Design a guide roller that keeps a hand-pushed truck straight in its track. It hangs under the truck and runs in a slot in the track's floor.

The slot is 22 wide, within 0.5, between steel lips 5 thick. The roller turns on the fixed steel shoulder of a screw, 8 in diameter and 12 long, upright on the slot's middle. The shoulder starts 10 above the lips' underside and ends 2 below it, where a head of 13 diameter supports the roller. Side load is up to 200 N, at walking pace and only now and then. No lubrication; damp air, 5 to 40 °C. 960 are needed each year.

The roller touches a lip only when the truck wanders, so a plain bore is enough and a ball bearing would be wasted. Nylon runs dry on steel and is cheap to turn from 20 mm rod.

At 19 mm it has 1.5 mm of room on each side of the slot. That absorbs the slot's tolerance and the nylon's swelling, and the roller never touches both lips at once. The bore is 8.2 on the 8 mm shoulder. A length of 11 leaves 1 mm of end play on the shoulder, and the roller covers the lip's full 5 mm. Less its chamfers, the bore sees 200 / (8 x 10) = 2.5 MPa. Chamfers of 0.5 mm break all edges.

The part in CadQuery (millimetres):

```python
"""Side roller."""

import cadquery as cq

SIDE_ROLLER_D = 19
SIDE_ROLLER_W = 11
SHOULDER_D = 8

bore = SHOULDER_D + 0.2
lead_in = 0.5

result = (
    cq.Workplane("XY")
    .circle(SIDE_ROLLER_D / 2)
    .circle(bore / 2)
    .extrude(SIDE_ROLLER_W)
    .edges("%CIRCLE")
    .chamfer(lead_in)
)
```
